- Sits behind the high-pressure seal of a liquid pump and keeps the pressure from pushing that seal out.
- Pump head and rear housing are clamped face to face. Each has a recess 12.00 across and 2.00 deep at the joint; the rear one opens to 15 for its first 0.75, where an O-ring lies. The ring sits in both recesses and lines them up.
- In front: a seal 8 outside with its own plastic back-up ring, under 620 bar.
- Behind: the rear recess's floor, open in the middle by a 5 mm bore.
- Through the middle: a sapphire plunger of 3.175 that strokes up to 4.8 mm and must not touch metal.
- Wetted by buffers, methanol and acetonitrile.
- 1,600 a year.

The seal pushes with 62 MPa x π/4 x (8² - 3.175²) = 2.6 kN. The ring passes this to the recess floor on an annulus from 5 to 11.36 across: 2,600 / 82 mm² = 32 MPa. That is easy for 316, which also stands the salt buffers. It is turned from bar and passivated.

The length of 4 fills both recesses. The outside is 11.96, so it slips in with 0.02 a side and still centres the head on the housing. Chamfers of 0.3 at both ends help it in and clear the recess corners.

The bore is the one delicate size. At 3.3 it leaves 0.06 a side round the plunger: enough that sapphire never rubs on steel, and little enough for the seal's back-up ring to bridge.

The part in CadQuery (millimetres):

```python
"""Support ring."""

import cadquery as cq

RING_D = 12
RING_L = 4
RING_PROFILE = [(1.65, 0), (RING_D / 2 - 0.32, 0), (RING_D / 2 - 0.02, 0.3), (RING_D / 2 - 0.02, RING_L - 0.3), (RING_D / 2 - 0.32, RING_L), (1.65, RING_L)]

# The (radius, height) profile revolved about Z
result = cq.Workplane("XZ").polyline(RING_PROFILE).close().revolve(360, (0, 0, 0), (0, 1, 0))
```
